Each propeller of our quadcopter has two folding blades held between a hub above and your part below. Without it the pivot screws would be loaded at one end only.

Take the shaft axis as datum. The pivots are M4 cap screws 31 mm either side of it, entering from below through your part, with heads 7 mm across and 4 mm high. Four M3 cap screws with 5.5 mm heads fix the hub to the motor. They sit on a 21 mm circle above your part, two in line with the pivots and two across. A crew must be able to take them out with a hex key while the propeller stays in one piece.

Each blade pulls outward with about 900 N at full speed, and half of that comes to this part. When the arms are folded, there is 9 mm below the blades' washers for part and screw heads together. Four per aircraft, 600 a year.

A flat link between two pivots is enough, so I laser-cut it from 2.5 mm 6061-T6 sheet and anodise it. With the 4 mm screw heads it takes 6.5 of the 9 mm.

The link is 80 mm long, 17.6 mm wide where its rounded ends begin and 20 mm at the middle. The pivot holes are 4.3 mm, close to the M4 screws so that they hold the blades' spacing.

The hub's screws have to come out past it. I cut four 6.5 mm holes on their 21 mm circle, so heads and key go straight through. The two across the link break out of its edges and become notches, which does no harm. At the two in line, 12.7 mm of width remains, or about 32 mm². The 450 N share gives 14 MPa there, and the full 900 N would give 28 MPa.

The outline is symmetrical both ways, which keeps the balance and lets the strap go on either way round.

The part in FreeCAD (millimetres):

```python
"""Hub strap."""

import math
import FreeCAD as App
import Part
from FreeCAD import Vector

CAP_HEAD = {2.5: (4.5, 2.5, 2), 3: (5.5, 3, 2.5), 4: (7, 4, 3)}  # ISO 4762: diameter, height, key
SIDES = (1, -1)
HUB_PCD = 21
HUB_END_D = 18
BLADE_R = 31
STRAP_T = 2.5


def ring(radius, count, start=45):
    return [(radius * math.cos(math.radians(start + k * 360 / count)), radius * math.sin(math.radians(start + k * 360 / count))) for k in range(count)]


HUB_SCREWS = ring(HUB_PCD / 2, 4, 0)


def discs(centres, d, z):
    """Extrudes circles from z[0] to z[1]: bosses, or holes."""
    return [Part.makeCylinder(d / 2, z[1] - z[0], Vector(x, y, z[0])) for x, y in centres]


BLADE_HOLES = [(s * BLADE_R, 0) for s in SIDES]


def hub_outline(z, waist):
    tip = BLADE_R + HUB_END_D / 2
    points = [(0, -waist / 2), (tip, 0.5 - HUB_END_D / 2), (tip, HUB_END_D / 2 - 0.5), (0, waist / 2), (-tip, HUB_END_D / 2 - 0.5), (-tip, 0.5 - HUB_END_D / 2)]
    return Part.Face(Part.makePolygon([Vector(x, y, z) for x, y in points + points[:1]]))


strap = hub_outline(0, 20).extrude(Vector(0, 0, STRAP_T))
# the upright edges at the tips; the screw holes cut away the corners at the waist
corners = [e for e in strap.Edges if abs(e.CenterOfMass.z - STRAP_T / 2) < 1e-6 and abs(e.CenterOfMass.x) > BLADE_R]
strap = strap.makeFillet(HUB_END_D / 2 - 0.5, corners)
strap = strap.cut(discs(BLADE_HOLES, 4.3, (0, STRAP_T)))
strap = strap.cut(discs(HUB_SCREWS, CAP_HEAD[3][0] + 1, (0, STRAP_T)))  # the hub's screws and their key pass, so the propeller comes off whole

result = strap
Part.show(result)
```
